- 400 a year, for a mains-powered laboratory robot of up to 175 W.
- The panel closes the back, carries the mains parts and lets heat out.
- Datum: x from the centreline, y rearward from the column's front face, z from the bench.
- It fits between two frame cheeks, with inner faces at x = ±74 and rear edges at y = 146, and between a base (z = 27) and a cap (z = 566).
- Side shells lap onto its outer face at y = 152.9, from x = ±58 outward.
- Mains inlet, centred at z = 65: body 27.1 x 47.1 mm, flange holes 40 mm apart across.
- Power supply inside, centred at z = 225: 159 mm high, 97 wide, 30 deep, 480 g. Its threaded holes are 117 mm apart in height and 77 across.
- The incoming earth ends on this panel, beside the inlet.
- Fingers must not reach inside. Wiped with 70% ethanol.

A flat plate would need brackets to reach the cheeks. Bent into a channel, one sheet gives the back and both fixing flanges, and it is stiffer. I use 3 mm 5052-H32, which takes a 3 mm inside bend, while 6061-T6 could crack there.

- **Threads:** 3 mm gives M3 six turns, enough for the cheek, shell and inlet screws without loose nuts. The flanges reach forward to y = 126. The six shell holes lie under 3 mm from the bends, where bending would pull them out of round, so they are drilled and tapped after it.
- **Supply:** it hangs on four screws from outside, into its own threads.
- **Vents:** 52 slots of 3 x 30 mm give about 52 × 88 = 4,580 mm². They start at z = 315, above the supply's top at 304.5, where warm air collects. They end at x = ±49.5, clear of the shells, and 3 mm is too narrow for a finger.
- **Earth:** an M4 stud is pressed in beside the inlet. The panel is powder coated, with a 14 mm pad round the stud masked so that the washer meets metal.
- **Height:** 537 mm leaves 1 mm at each end.
- **Width:** the cheeks stand 148 mm apart. A panel bent to the whole gap would not slide in, as the powder adds up to 0.1 mm at each side and the bends have their tolerance too. So it is 147.4 mm over the bare flanges and 147.6 mm over the powder; the cheek screws then draw up the 0.2 mm at each side.

The model, in build123d:

```python
"""Rear panel."""

from build123d import *

LEFT = (-1, 0, 0)
FRONT = (0, -1, 0)
BACK = (0, 1, 0)
DOWN = (0, 0, -1)
SIDES = (-1, 1)
CUT = Mode.SUBTRACT
CLEARANCE = {3: 3.4, 4: 4.5, 5: 5.5}
COUNTERBORE = {3: 6.5, 4: 8}
REAR_T, REAR_FACE, REAR_EDGE, REAR_Z = 3, 152.9, 126, (28, 565)
SUPPLY_Z, INLET_Z, EARTH = 225, 65, (45, 60)
CHEEK_X = 74
FLANGE_X = CHEEK_X - 0.3  # bare metal: leaves 0.1 for the powder and 0.2 of play


def at(out, points):
    """Places on a face, their z axes pointing out of it."""
    return [Plane(p, z_dir=out).location for p in points]


def flanks(x, spots):
    """Places on a left and a right face, at each (y, z)."""
    return [p for s in SIDES for p in at((s, 0, 0), [(s * x, y, z) for y, z in spots])]


def four(place, x, y):
    return [place * Pos(a * x, b * y) for a in SIDES for b in SIDES]


FLIP = Rot(180, 0, 0)
SUPPLY = Plane((0, REAR_FACE - REAR_T, SUPPLY_Z), x_dir=DOWN, z_dir=FRONT).location
INLET = Plane((0, REAR_FACE, INLET_Z), x_dir=LEFT, z_dir=BACK).location
REAR_SCREWS = flanks(FLANGE_X, [(135, z) for z in (60, 300, 540)])
SHELL_SCREWS = at(BACK, [(s * 64, REAR_FACE, z) for s in SIDES for z in (45, 320, 550)])
SUPPLY_SCREWS = four(SUPPLY * FLIP, 58.5, 38.5)
INLET_SCREWS = [INLET * Pos(s * 20, 0) for s in SIDES]
EARTH_STUD = at(BACK, [(EARTH[0], REAR_FACE, EARTH[1])])


def rod(d, low, high, places=(Pos(),), mode=Mode.ADD):
    with Locations(*[p * Pos(0, 0, (low + high) / 2) for p in places]):
        Cylinder(d / 2, high - low, mode=mode)


def drill(places, d, low, high):
    rod(d, low, high, places, CUT)


def clear(places, d, grip, through=0):
    """Clearance holes, counterbored from the grip to the outer face."""
    drill(places, CLEARANCE[d], 0, grip)
    if through:
        drill(places, COUNTERBORE[d], grip, through)


def outline(*corners):
    """A polygon in the open sketch; a third number rounds that corner."""
    with BuildSketch() as shape:
        Polygon(*[c[:2] for c in corners], align=None)
        for u, v, r in (c for c in corners if len(c) == 3):
            fillet(shape.vertices().sort_by_distance((u, v, 0))[0], r)
    add(shape.sketch)


def symmetric(*corners):
    """The same from its right half."""
    outline(*corners, *[(-c[0], *c[1:]) for c in reversed(corners)])


def rear_openings():
    with Locations((0, INLET_Z)):
        RectangleRounded(27.5, 47.5, 1)  # IEC 60320 C14 inlet with switch
    with Locations((0, 330), (0, 370), (0, 480), (0, 520)):
        with GridLocations(8, 1, 13, 1):
            SlotOverall(30, 3, rotation=90)


inner = FLANGE_X - REAR_T
with BuildPart() as panel:
    with BuildSketch(Plane.XY.offset(REAR_Z[0])):
        symmetric((inner, REAR_FACE - REAR_T, REAR_T), (inner, REAR_EDGE), (FLANGE_X, REAR_EDGE), (FLANGE_X, REAR_FACE, 2 * REAR_T))
    extrude(amount=REAR_Z[1] - REAR_Z[0])
    with BuildSketch(Plane.XZ.offset(-REAR_FACE)):
        rear_openings()
    extrude(amount=REAR_T, mode=CUT)
    drill(REAR_SCREWS + SHELL_SCREWS + INLET_SCREWS, 3, -REAR_T, 0)  # M3 threads; those for the shells are made after bending
    drill(EARTH_STUD, 4, -REAR_T, 0)  # a pad 14 across is masked from the powder
    clear(SUPPLY_SCREWS, 3, REAR_T)

result = panel.part
```
